- One of two folding blades on a propeller that turns clockwise, seen from above.
- Lift: 0.3 N a blade at 8,700 rpm; top speed 12,800 rpm.
- Pivot: a post 3.0 across, 5.4 from the rotor axis, in a gap 2.2 high.
- A central block on the hub begins 3.55 from the pivot. The blade must turn freely past it to about 100° either way.
- The propeller may sweep a circle of 135 at most.
- Outdoor use; strikes on grass are common, so blades are also sold as spares.
- 400,000 a year for new drones.

I make the blade 55 mm long from its pivot, for a 121 mm circle. The chord is widest at about 15 mm, a third of the way out, and narrows to the tip. The twist falls from about 18 degrees there to 9 at the tip, which keeps the pitch close to 60 mm over the outer half, where most of the lift is made.

At 12,800 rpm some 0.93 g at 30 mm radius pulls with about 50 N. The eye is 6 mm across with a 3.25 mm bore and 1.9 mm thick, so its two sides carry 10 MPa. Glass-filled nylon bears that easily and keeps a thin blade stiff. The eye's 3 mm radius passes the central block with 0.55 mm to spare.

The section is round at the nose and thins from 1.8 mm at the root to 0.85 at the tip. The trailing edge ends in a 0.4 mm land instead of a feather edge, so that the melt can fill it.

The drone's anticlockwise propellers take the mirror image of this blade on the same posts, and nothing on a plain blade would tell the two apart or show which face is up. A wrong spare would rob its propeller of lift and tip the drone over at take-off. So the top face carries a letter B, 3 mm high and raised 0.15 mm, 12 mm from the pivot, where it clears the hub. I ask the designer of the mirror image for an A of the same size in the same place. Both blades of a propeller then bear one letter, and the blade still on it shows which spare to take.

The part in CadQuery (millimetres):

```python
"""Blade B."""

import cadquery as cq

BAR_WIDTH = 6
BLADE_POST = 3
BLADE_EYE = 1.9
BLADE = [(1.7, 2.35, 0, -2.35, 0, 0, 1.8, 1.7), (3.8, 2.75, 0.2, -2.75, -0.15, 0, 1.8, 1.5), (6.2, 5.1, 0.9, -3.5, -0.55, 0.15, 1.65, 0.8),
         (9, 6.7, 1.6, -5.2, -1.15, 0.35, 1.5, 0.4), (13, 7.2, 2.2, -6.5, -2.2, 0.55, 1.35, 0.4), (19, 7.2, 2.2, -7.4, -2.6, 0.65, 1.25, 0.4),
         (27, 6.7, 1.9, -7.8, -2.3, 0.6, 1.2, 0.4), (35, 6.1, 1.5, -7.5, -1.75, 0.5, 1.1, 0.4), (43, 5.3, 1.1, -6.2, -1.2, 0.35, 1.05, 0.4),
         (50, 4.6, 0.8, -3.9, -0.65, 0.2, 0.95, 0.4), (55, 4.0, 0.6, -1.6, -0.25, 0.1, 0.85, 0.4)]
AEROFOIL = [(0, 0, 0), (0, 0, 1.1), (0.4, 2.3, 1.0), (0.93, 0.4, 1.25), (1, 0, 0)]
# Outline of the letter B on the top face, which tells this blade from its mirror image
LETTER = [(11, -1.5), (12.5, -1.5), (13, -1), (13, -0.4), (12.7, 0), (13, 0.4), (13, 1), (12.5, 1.5), (11, 1.5)]
LETTER_RISE = 0.15


def blade_section(x, lead_y, lead_z, trail_y, trail_z, camber, thick, edge):
    def skin(way):
        return [(lead_y + (trail_y - lead_y) * along, lead_z + (trail_z - lead_z) * along + camber * arch + way * (edge + (thick - edge) * swell) / 2)
                for along, arch, swell in AEROFOIL]
    upper, lower = skin(1), skin(-1)[::-1]
    return cq.Workplane("YZ", origin=(x, 0, 0)).bezier(upper).lineTo(*lower[0]).bezier(lower).close().val()


def make_blade_a():
    """Turns anticlockwise, seen from above; the origin is the middle of its eye."""
    eye = cq.Workplane("XY").circle(BAR_WIDTH / 2).extrude(BLADE_EYE / 2, both=True)
    bore = cq.Workplane("XY").circle((BLADE_POST + 0.25) / 2).extrude(BLADE_EYE, both=True)
    blade = cq.Workplane(obj=cq.Solid.makeLoft([blade_section(*row) for row in BLADE]))
    return blade.union(eye).cut(bore)


letter = (
    cq.Workplane("XY", origin=(0, 0, -3))
    .polyline(LETTER).close()
    .pushPoints([(11.95, 0.65), (11.95, -0.65)]).rect(1, 0.8)
    .extrude(6)
)

blade = make_blade_a().mirror("XZ")
# the letter follows the top face; it comes after the mirroring, so that it reads from above
blade = blade.union(letter.intersect(blade.translate((0, 0, LETTER_RISE))))

result = blade
```
